The fixed base of a SCARA arm holds the shoulder reducer and its motor. 1,500 a year. Datum: mounting face z = 0, shoulder axis; front is −y.

- Stand: four M10 on a 150 mm square; 8 mm dowels at (±52, −80).
- Reducer: 110 mm ring seated at z = 181, twelve M4 on 102 mm.
- Motor adapter, from below: 76 mm spigot, 116 mm flange at z = 166, four M5 on 102 mm. The motor, 80 mm square, hangs to z = 50.
- Cable box: flat face at y = 90, M5 at x ±46, z 95 ±60; wire opening at least 70 × 100 mm.
- End stop at the rear: arc-shaped foot, radius 63, 13 wide, sunk 14 from z = 183; M6 at ±33° and ±46°. It takes 52 kN.
- Gauge pin, 6 mm, at (59.5, 0).
- A flat cover closes the underside.
- The arm turns above: over z = 178, stay within 70 mm radius.
- Drive torque 127 N m.

This piece never moves, so weight costs no speed. Grey iron gives a stiff seat for the reducer and firm walls round the stop's foot, and sand casting forms the motor room with one core through the open underside.

The body is round, 81 mm in radius at the foot, with 7.5 mm walls and 1.5° of draft. A neck leads back to the cable box and leaves room for the wires. A 180 mm square foot, 16 mm thick, carries the bolts outside the body, where a key reaches them.

The top stops at z = 177, under the turning arm. Only a 136 mm pad rises to 183, and the reducer sinks 2 mm into it. Between reducer and adapter stays a 15 mm deck, bored from both sides for the two locating diameters.

The foot's underside and the top pad carry 2.5 mm of machining stock. The cover lies in a 5 mm recess, so it never touches the stand.

The model, in CadQuery:

```python
"""Base housing."""

import math
import cadquery as cq

DRAFT = 1.5
POCKET_DRAFT = 2
PITCH = {3: 0.5, 4: 0.7, 5: 0.8, 6: 1, 10: 1.5, 12: 1.75}  # ISO metric coarse
CLEAR = {3: 3.4, 4: 4.5, 5: 5.5, 6: 6.6, 10: 11}
LEAD_IN = 0.5


def ring_of(circle, count, start=0):
    """Points on a bolt circle."""
    return [(circle / 2 * math.cos(a), circle / 2 * math.sin(a)) for a in (math.radians(start + k * 360 / count) for k in range(count))]


def corners(x, y, about=(0, 0)):
    """Four points, x and y to each side of a centre."""
    return [(about[0] + i * x, about[1] + j * y) for i, j in ((-1, -1), (1, -1), (1, 1), (-1, 1))]


FOOT_SIDE, FOOT_CORNER, FOOT, FOOT_SEAT, FOOT_SPOT = 180, 10, 16, 14, 22
FOOT_BOLTS = corners(75, 75)
FOOT_DOWELS = [(-52, -80), (52, -80)]
DOWEL = 8
BASE_RADIUS, BASE_NECK, BASE_BLEND, BASE_TOP, BASE_BACK, BASE_EDGE = 81, 63, 20, 177, 90, 1.2
BASE_WALL, BASE_ROOM_BACK, BASE_STOCK, BASE_FILLET = 7.5, 81, 2.5, 3
J1_SEAT, J1_PAD, J1_PAD_TOP = 181, 136, 183
DECK, DECK_RELIEF, BASE_CEILING = 15, 117.5, 160  # wall between reducer and motor adapter, the adapter's recess, the cast face round it
BOTTOM_RADIUS, BOTTOM_NECK, BOTTOM_BACK, BOTTOM_RECESS, BOTTOM_PLAY = 86, 62, 86, 5, 0.5
BOTTOM_SCREWS = [*ring_of(160, 2, 30), *ring_of(160, 2, 150)]
BOX_Z = 95
BOX_WINDOW = (76, 110, 11)
BOX_SCREWS = corners(46, 60)
ZERO_PIN, ZERO_PIN_SHOULDER, ZERO_PIN_SUNK = 6, 59.5, 7
J1_GEAR_OD, J1_GEAR_FIXED_CIRCLE, J1_GEAR_SCREW = 110, 102, 4
GEAR_SCREWS = 12
J1_STOP_RADIUS, J1_STOP_WIDTH, J1_STOP_FOOT, J1_STOP_SCREW = 63, 13, 14, 6
J1_STOP_ANGLES = (33, 46)
J1_MOTOR_SCREW = 5
J1_ADAPTER_SPIGOT = 76


def stop_screws(middle=0):
    """The screws of a stop block whose middle lies at that angle."""
    return [ring_of(2 * J1_STOP_RADIUS, 1, middle + side * angle)[0] for side in (-1, 1) for angle in J1_STOP_ANGLES[::side]]


J1_STOP_SCREWS = stop_screws(90)
CENTRE = [(0, 0)]


def holes(points, d, z0, z1, plane="XY"):
    """Cylinders between two heights over a plane."""
    return cq.Workplane(plane).workplane(offset=z0).pushPoints(points).circle(d / 2).extrude(z1 - z0)


def blind_threads(points, d, z0, z1):
    """Threads from z0 to z1, drilled two pitches deeper."""
    drilled = z1 + math.copysign(2 * PITCH[d], z1 - z0)
    return holes(points, d, z0, z1).union(holes(points, d - PITCH[d], z0, drilled))


def zero_hole(at, mouth, way):
    """A blind reamed hole for the zero pin, drilled 1 deeper."""
    reamed = holes([at], ZERO_PIN, mouth, mouth + way * ZERO_PIN_SUNK)
    return reamed.union(holes([at], ZERO_PIN - 0.2, mouth, mouth + way * (ZERO_PIN_SUNK + 1)))


def seat(d, mouth, floor):
    """A locating bore with a lead-in at its mouth."""
    lead_end = mouth + math.copysign(LEAD_IN, floor - mouth)
    return (
        cq.Workplane("XZ")
        .polyline([(0, mouth), (d / 2 + LEAD_IN, mouth), (d / 2, lead_end), (d / 2, floor), (0, floor)])
        .close()
        .revolve(360, (0, 0), (0, 1))
    )


def rounded(length, width, corner):
    return cq.Sketch().rect(length, width).vertices().fillet(corner)


def base_plan(z, radius, neck, back, corner, blend=BASE_BLEND):
    """A round front, with a neck toward the cable box."""
    blend_y = math.sqrt((radius + blend) ** 2 - (neck + blend) ** 2)
    x = (neck + blend) * radius / (radius + blend)
    y = blend_y * radius / (radius + blend)
    return (
        cq.Workplane("XY", origin=(0, 0, z))
        .moveTo(-x, y)
        .threePointArc((0, -radius), (x, y))
        .tangentArcPoint((neck, blend_y), relative=False)
        .lineTo(neck, back - corner)
        .tangentArcPoint((neck - corner, back), relative=False)
        .lineTo(corner - neck, back)
        .tangentArcPoint((-neck, back - corner), relative=False)
        .lineTo(-neck, blend_y)
        .tangentArcPoint((-x, y), relative=False)
        .close()
    )


def base_room():
    """The hollow for the J1 motor, which a sand core forms"""
    return (
        base_plan(-BASE_STOCK, BASE_RADIUS - BASE_WALL, BASE_NECK - BASE_WALL, BASE_ROOM_BACK, 15)
        .extrude(BASE_CEILING + BASE_STOCK, taper=DRAFT)
        .faces(">Z").edges().fillet(4)
    )


def base_casting():
    """The casting's outside, with its machining stock."""
    stock = BASE_STOCK
    body = (
        base_plan(-stock, BASE_RADIUS, BASE_NECK, BASE_BACK + 6, 7)
        .extrude(BASE_TOP + stock, taper=DRAFT)
        .faces(">Z").edges().fillet(BASE_EDGE)
    )
    foot = (
        cq.Workplane("XY", origin=(0, stock / 2, -stock))
        .placeSketch(rounded(FOOT_SIDE, FOOT_SIDE + stock, FOOT_CORNER))
        .extrude(FOOT + stock, taper=POCKET_DRAFT)
        .faces(">Z").edges().fillet(BASE_EDGE)
    )
    # Where the body rises from the top of the foot
    root = cq.selectors.BoxSelector(
        (-BASE_RADIUS - 1, -BASE_RADIUS - 1, FOOT - 0.1),
        (BASE_RADIUS + 1, BASE_BACK, FOOT + 0.1),
        boundingbox=True,
    )
    body = body.union(foot).edges(root).fillet(BASE_FILLET)
    top_pad = (
        cq.Workplane("XY", origin=(0, 0, BASE_TOP))
        .circle(J1_PAD / 2)
        .extrude(J1_PAD_TOP + stock - BASE_TOP, taper=POCKET_DRAFT)
    )
    return (
        body.union(top_pad)
        .edges("%CIRCLE")
        .edges(cq.selectors.NearestToPointSelector((0, 0, BASE_TOP)))
        .fillet(BASE_FILLET)
    )


def stop_foot(z):
    """The outline of the curved pocket for the foot of the stop block, on the +y side of the joint."""
    def at(radius, angle):
        return ring_of(2 * radius, 1, 90 + angle)[0]

    inner, outer = J1_STOP_RADIUS - J1_STOP_WIDTH / 2, J1_STOP_RADIUS + J1_STOP_WIDTH / 2
    end = J1_STOP_ANGLES[-1]
    return (
        cq.Workplane("XY", origin=(0, 0, z))
        .moveTo(*at(outer, -end))
        .threePointArc(at(outer, 0), at(outer, end))
        .tangentArcPoint(at(inner, end), relative=False)
        .threePointArc(at(inner, 0), at(inner, -end))
        .tangentArcPoint(at(outer, -end), relative=False)
        .close()
    )


rear = cq.Plane(origin=(0, BASE_BACK, BOX_Z), xDir=(-1, 0, 0), normal=(0, 1, 0))
under_deck = J1_SEAT - DECK

# The casting, machined flat at the bottom, top and rear
machined = cq.Workplane("XY").box(240, 240, J1_PAD_TOP, centered=(True, False, False)).translate((0, BASE_BACK - 240, 0))
base = base_casting().cut(base_room()).intersect(machined)

# Seats of the reducer and of the motor adapter
base = (
    base.cut(seat(J1_GEAR_OD, J1_PAD_TOP, J1_SEAT))
    .cut(seat(J1_ADAPTER_SPIGOT, under_deck, J1_SEAT))
    .cut(holes(CENTRE, DECK_RELIEF, under_deck, BASE_CEILING - 1))
    .cut(holes(ring_of(J1_GEAR_FIXED_CIRCLE, GEAR_SCREWS, 15), J1_GEAR_SCREW, J1_SEAT, under_deck))
    .cut(holes(ring_of(J1_GEAR_FIXED_CIRCLE, 4), J1_MOTOR_SCREW, J1_SEAT, under_deck))
)

# Pocket of the stop block, and the hole for the zero pin
base = (
    base.cut(stop_foot(J1_PAD_TOP).extrude(-J1_STOP_FOOT))
    .cut(holes(J1_STOP_SCREWS, J1_STOP_SCREW, J1_PAD_TOP, BASE_CEILING - 1))
    .cut(zero_hole((ZERO_PIN_SHOULDER, 0), J1_PAD_TOP, -1))
)

# Foot
base = (
    base.cut(holes(FOOT_BOLTS, CLEAR[10], 0, FOOT))
    .cut(holes(FOOT_BOLTS, FOOT_SPOT, FOOT_SEAT, FOOT + BASE_FILLET))
    .cut(holes(FOOT_DOWELS, DOWEL, 0, FOOT))
    .cut(
        base_plan(0, BOTTOM_RADIUS + BOTTOM_PLAY, BOTTOM_NECK + BOTTOM_PLAY, BOTTOM_BACK + BOTTOM_PLAY, 15)
        .extrude(BOTTOM_RECESS)
    )
    .cut(blind_threads(BOTTOM_SCREWS, 4, BOTTOM_RECESS, BOTTOM_RECESS + 7.2))
)

# Rear face
base = (
    base.cut(cq.Workplane(rear).placeSketch(rounded(*BOX_WINDOW)).extrude(-18))
    .cut(holes(BOX_SCREWS, 5, 0, -20, rear))
)

result = base
```
